In an underwater gripper, this part joins a gear motor to a lead screw's bearings and guides the nut. Positions run forward from the gearbox's face, which has a 16 × 2 mm boss and four M3 threads, 5 mm deep, on a 22 mm circle. Two thrust bearings, 16 mm outside, hold the screw's collar; the front one ends at 17 mm and pushes forward with 1380 N; in opening, the rear one pushes the gearbox back with up to 2000 N. A set screw in the collar at 9.6 mm needs a key. The 14 mm nut has two opposed keys, 6 mm wide, 5 mm long with a 0.3 mm lead-in, and 21 mm over both, which travel between 23 and 41.5 mm and bring 3.7 N m. At the rear it lands on 14 mm disc springs, stacked 3.8 mm high, with up to 2000 N. The front cap bears at 43 mm and has a 2.5 mm dowel that stands out 3 mm, 12.7 mm off the axis and a quarter turn from the keys. The barrel is bored 30.5 mm, down to a shoulder 0.2 mm behind the gearbox's face, whose flat starts at 29.2 mm diameter. Dry, greased, 50 a year.

Motor, bearings and nut must share one axis, so I turn the carrier from 6061-T6 with their bores in line, then mill the keyways. It is 30.4 mm in diameter and 43 mm long.

A 16.1 mm bore centres both the gearbox's boss and the bearings. It ends at a 2 mm web that seats the front bearing and, on its other face, the disc springs. Even 2000 N shears this web at only 2000 / (π × 14.3 × 2) = 22 MPa.

Ahead of it a 14.3 mm bore guides the nut. The keyways are 6.2 mm wide and start at 21 mm, so the keys never reach their ends. On the flanks, 213 N over 2.3 × 4.7 mm gives 20 MPa.

Four sunk M3 × 25 screws seat at 21 mm and reach 4 mm into the gearbox. In opening each holds 500 N, which is 99 MPa on its 5.03 mm². The carrier's rear face then bears on the barrel's shoulder between 29.2 and 29.6 mm diameter, at 2000 / 18.5 = 108 MPa, so its 0.4 mm chamfer must not grow. A 4 mm side hole admits the set screw's key, and a 2.6 mm hole takes the dowel.

The model, in OpenSCAD:

```openscad
// Screw carrier. It holds the gear motor and the thrust bearings, and guides the nut. z runs forward, and the gearbox's face lies at z = 84.

$fn = 96;
eps = 0.01;

CLEAR_3 = 3.4;
CAP_L = 15;
BARREL_Z = [3, 142];
MOTOR_Z = 84;
CARRIER_D = 30.4;
CARRIER_END = BARREL_Z[1] - CAP_L;
CARRIER_DOWEL = [0, -12.7];  // it clocks the carrier, and so the nut, to the front cap
DOWEL_D = 2.5;
DOWEL_IN = 5;
THRUST = [8, 16, 5];  // an F8-16M on each face of the screw's collar: the front one for shutting, the rear one for opening and the sea
COLLAR_Z = [91.2, 96];
SET_SCREW_Z = (COLLAR_Z[0] + COLLAR_Z[1]) / 2;
DRIVE_NUT_D = 14;
KEY_W = 6;
KEY_ROOT = 2;
KEYWAY_SPAN = 26;  // the ways for the nut's keys
KEYWAY_W = KEY_W + 0.2;
KEYWAY_FLOOR = 105;
STOP_FLOOR = 103;
GEAR_MOTOR_PCD = 22;  // bolt circle

CARRIER_SEAT = COLLAR_Z[1] + THRUST[2];
CARRIER_SCREW_Z = MOTOR_Z + 21;

pilot = THRUST[1] + 0.1;
guide = DRIVE_NUT_D + 0.3;

// A hole down from the origin; a blind one ends in the drill's point.
module drill(d, depth, point = false) {
    tip = point ? 0.3 * d : 0;
    rotate_extrude()
        polygon([[0, -depth - tip], [d / 2, -depth], [d / 2, eps], [0, eps]]);
}

module body() {
    rotate_extrude()
        polygon([
            [pilot / 2 + 0.3, MOTOR_Z],
            [CARRIER_D / 2 - 0.4, MOTOR_Z],
            [CARRIER_D / 2, MOTOR_Z + 0.4],
            [CARRIER_D / 2, CARRIER_END - 0.4],
            [CARRIER_D / 2 - 0.4, CARRIER_END],
            [guide / 2 + 0.3, CARRIER_END],
            [guide / 2, CARRIER_END - 0.3],
            [guide / 2, STOP_FLOOR],
            [9 / 2, STOP_FLOOR],
            [9 / 2, CARRIER_SEAT],
            [pilot / 2, CARRIER_SEAT],
            [pilot / 2, MOTOR_Z + 0.3]
        ]);
}

// Both keyways, with rounded roots where they meet the guide bore.
module ways() {
    root_y = KEYWAY_W / 2 + KEY_ROOT;
    root_r = guide / 2 + KEY_ROOT;
    root_x = sqrt(root_r * root_r - root_y * root_y);
    mouth = 2 * root_y * (guide / 2) / root_r;  // width where the roots run into the bore

    hull()
        for (s = [-1, 1])
            translate([s * (KEYWAY_SPAN - KEYWAY_W) / 2, 0])
                circle(d = KEYWAY_W);
    difference() {
        square([2 * root_x, mouth], center = true);
        for (x = [-root_x, root_x], y = [-root_y, root_y])
            translate([x, y])
                circle(KEY_ROOT);
    }
}

difference() {
    body();

    // motor screws
    for (k = [0 : 3])
        rotate([0, 0, 45 + 90 * k])
            translate([GEAR_MOTOR_PCD / 2, 0, CARRIER_END]) {
                drill(6, CARRIER_END - CARRIER_SCREW_Z);
                drill(CLEAR_3, CARRIER_END - MOTOR_Z + eps);
            }

    translate([0, 0, KEYWAY_FLOOR])
        linear_extrude(height = CARRIER_END - KEYWAY_FLOOR + eps)
            ways();

    // for the set screw's key
    translate([CARRIER_D / 2, 0, SET_SCREW_Z])
        rotate([0, 90, 0])
            drill(4, CARRIER_D / 2);

    translate([CARRIER_DOWEL[0], CARRIER_DOWEL[1], CARRIER_END])
        drill(DOWEL_D + 0.1, DOWEL_IN, point = true);
}
```
